Compressed air at up to 0.7 MPa comes down a G1/8 fitting (x = y = 0, z up from the deck) and has to reach two ejector nozzles through a supply valve, and a release port through a second valve. On the face at x = -10 the supply valve's ports are at y = 0 and 12, z = 16.5, and the release valve's at y = 0 and -12, z = 6; both valves are 10 mm wide and cover most of that face. Two M2 screws hold each valve, level with its ports: the supply valve's at y = -10 and 19, the release valve's at y = 10 and -19. On the face at x = 14 stand nozzle collars, 16 mm wide and 3 mm high, at y = ±11, z = 11, the release port at y = 0, z = 5, and M3 threads at y = 21.5, z = 4.5 and y = -21.5, z = 17.5; a circuit board hangs on the -y side, on two M3 spacers at x = -6 and 8, z = 12, and 1,500 are needed a year.

The passages cross at right angles and must be tight at 0.7 MPa, so the block is milled from 6061-T6 flat bar and cross-drilled.

A 5 mm riser under the inlet feeds both valves. A 4.2 mm gallery behind it, at x = 6.5, joins the supply valve to the two nozzles, and a lower 2.5 mm passage takes the release air to its port. The walls to the riser are 1.9 and 1.75 mm. Each cross hole opens at one side only and ends in an M5 thread for a plug.

Seats 16.1 mm wide centre the block on the nozzle collars, with O-ring seats behind them. The block hangs 0.5 mm above the deck, so only those faces locate it. The two fixing screws lie under the valves, so corner notches sink their heads 6 mm. A boss 14 mm wide rises to 30 mm for the inlet thread.

CAD program (FreeCAD, mm):

```python
"""Valve manifold. Also the ejectors' inlet cap. Air: inlet, riser, supply valve, gallery, nozzles; and riser, release valve, cross passage, housing."""

import math
import FreeCAD as App
import Part
from FreeCAD import Vector

M2, M3, M5 = (2, 0.4, 1.6), (3, 0.5, 2.5), (5, 0.8, 4.2)
G18 = (9.73, 0.907, 8.8)  # G1/8, ISO 228
CLEAR_M3 = 3.4
SPOT_M3 = 6
RUN_OUT = 2  # pitches that a blind hole is drilled past its thread
DRILL_POINT = 140
EDGE = 0.5  # chamfers and lead-ins
HOUSING_L, HOUSING_W, HOUSING_H = 98, 49, 22
AXIS_H = 11
EJECTOR_Y = 11
END_SCREW_Y = 21.5
END_SCREW_UP = 6.5
MANIFOLD_SCREWS = [(END_SCREW_Y, -END_SCREW_UP), (-END_SCREW_Y, END_SCREW_UP)]
RELEASE_Z = 5
RELEASE_D = 2.5
INLET_X = -63
VALVE_FACE, NOZZLE_FACE = -10, -HOUSING_L / 2 - INLET_X
MANIFOLD_LIFT = 0.5  # it hangs on the housing, clear of the deck, and all its seals lie in the faces that its screws clamp
INLET_BOSS_W, INLET_H, INLET_THREAD = 14, 30, 8
RISER_D, RISER_END = 5, 4.25
VALVE_LOW, VALVE_PITCH, VALVE_PORT_D, VALVE_PORT_PITCH = 6, 10.5, 3.5, 12
VALVE_LEVELS = (VALVE_LOW + VALVE_PITCH, VALVE_LOW)  # supply above, release below and turned round
VALVE_SCREW_AT, VALVE_THREAD = (-10, 19), 5
GALLERY_X, GALLERY_Z, GALLERY_L, PLUG_THREAD = 6.5, 14.25, HOUSING_W / 2 + EJECTOR_Y + 1.5, 6
RELEASE_X, RELEASE_L = 5.5, HOUSING_W / 2 + 1  # the cross passage from the release valve to the middle
FEED_D, FEED_END, NOZZLE_SEAT_D, NOZZLE_SEAT_H = 4, 5, 16.1, 3.1
FACE_RING_SEAT = (9, 1.05)
PORT_RING_SEAT = (6, 0.75)
MANIFOLD_SCREW_SUNK = 6
STANDOFF_X, STANDOFF_Z, STANDOFF_THREAD = (-6, 8), 12, 7

X, Y, Z = Vector(1, 0, 0), Vector(0, 1, 0), Vector(0, 0, 1)


def frame(origin, x_dir, z_dir):
    return App.Placement(origin, App.Rotation(x_dir, z_dir.cross(x_dir), z_dir, "ZXY"))


def sink(at, d, depth):
    return Part.makeCylinder(d / 2, depth, Vector(0, 0, -depth)).transformed(at.toMatrix())


def lead_in(at, d, size=EDGE):
    return Part.makeCone(d / 2, d / 2 + size, size, Vector(0, 0, -size)).transformed(at.toMatrix())


def point_length(d):
    return d / 2 / math.tan(math.radians(DRILL_POINT / 2))


def drilled(at, d, depth):
    h = point_length(d)
    point = Part.makeCone(0, d / 2, h, Vector(0, 0, -depth - h)).transformed(at.toMatrix())
    return sink(at, d, depth).fuse(point)


def tapped(at, thread, depth):
    d, pitch, core = thread
    return drilled(at, core, depth + RUN_OUT * pitch).fuse(sink(at, d, depth))


def end_face(x, way, y, z):
    """Looks along way * X, with its Y upward."""
    return frame(Vector(x, y, z), Y * way, X * way)


BORES = [(-EJECTOR_Y, 0), (EJECTOR_Y, 0)]
VALVE_PORTS = [(0, VALVE_LEVELS[0]), (0, VALVE_LEVELS[1]), (VALVE_PORT_PITCH, VALVE_LEVELS[0]), (-VALVE_PORT_PITCH, VALVE_LEVELS[1])]  # y and z
VALVE_PORT_ENDS = [0, 0, GALLERY_X + 1.5, RELEASE_X + 1]  # the x at which each meets its passage
VALVE_SCREWS = [(way * y, z) for way, z in zip((1, -1), VALVE_LEVELS) for y in VALVE_SCREW_AT]

length = NOZZLE_FACE - VALVE_FACE
manifold = Part.makeBox(length, HOUSING_W, HOUSING_H - MANIFOLD_LIFT, Vector(VALVE_FACE, -HOUSING_W / 2, MANIFOLD_LIFT))
boss = Part.makeBox(length, INLET_BOSS_W, INLET_H - MANIFOLD_LIFT, Vector(VALVE_FACE, -INLET_BOSS_W / 2, MANIFOLD_LIFT))
manifold = manifold.fuse(boss).removeSplitter()

inlet = frame(Vector(0, 0, INLET_H), X, Z)
cuts = [tapped(inlet, G18, INLET_THREAD), drilled(inlet, RISER_D, INLET_H - RISER_END)]

ports = [drilled(end_face(VALVE_FACE, -1, y, z), VALVE_PORT_D, x - VALVE_FACE) for (y, z), x in zip(VALVE_PORTS, VALVE_PORT_ENDS)]
# the low side of the last port ends inside the cross passage
ports[3] = ports[3].cut(Part.makeBox(2, 4, 0.5, Vector(RELEASE_X, -VALVE_PORT_PITCH - 2, RELEASE_Z - 1)))
cuts += ports
for y, z in VALVE_SCREWS:
    cuts.append(tapped(end_face(VALVE_FACE, -1, y, z), M2, VALVE_THREAD))
for y, z in MANIFOLD_SCREWS:
    cuts.append(sink(end_face(VALVE_FACE, -1, y, AXIS_H + z), CLEAR_M3, length))

# corner notches for the screws' heads
notch_w = 3 * SPOT_M3
for y, z in MANIFOLD_SCREWS:
    notch_y = y + math.copysign(SPOT_M3, y)
    notch_z = AXIS_H + z + math.copysign(SPOT_M3, z)
    notch = Part.makeBox(MANIFOLD_SCREW_SUNK, notch_w, notch_w, Vector(VALVE_FACE, notch_y - notch_w / 2, notch_z - notch_w / 2))
    corners = [e for e in notch.Edges if abs(e.Vertexes[0].X - e.Vertexes[1].X) > 1]
    cuts.append(notch.makeFillet(SPOT_M3 / 2, corners))

for y, z in BORES:
    bore = end_face(NOZZLE_FACE, 1, y, AXIS_H + z)
    cuts += [
        sink(bore, NOZZLE_SEAT_D, NOZZLE_SEAT_H),
        lead_in(bore, NOZZLE_SEAT_D, 0.3),
        sink(bore, FACE_RING_SEAT[0], NOZZLE_SEAT_H + FACE_RING_SEAT[1]),
        drilled(bore, FEED_D, NOZZLE_FACE - FEED_END),
    ]
release = end_face(NOZZLE_FACE, 1, 0, RELEASE_Z)
cuts += [sink(release, *PORT_RING_SEAT), drilled(release, RELEASE_D, NOZZLE_FACE - RELEASE_X)]

gallery = frame(Vector(GALLERY_X, HOUSING_W / 2, GALLERY_Z), Z, Y)
cuts += [drilled(gallery, M5[2], GALLERY_L), sink(gallery, M5[0], PLUG_THREAD)]
passage = frame(Vector(RELEASE_X, -HOUSING_W / 2, RELEASE_Z), -Z, -Y)
cuts += [tapped(passage, M5, PLUG_THREAD), drilled(passage, RELEASE_D, RELEASE_L)]
for x in STANDOFF_X:
    cuts.append(tapped(frame(Vector(x, -HOUSING_W / 2, STANDOFF_Z), -Z, -Y), M3, STANDOFF_THREAD))

for tool in cuts:
    manifold = manifold.cut(tool)

result = manifold
Part.show(result)
```
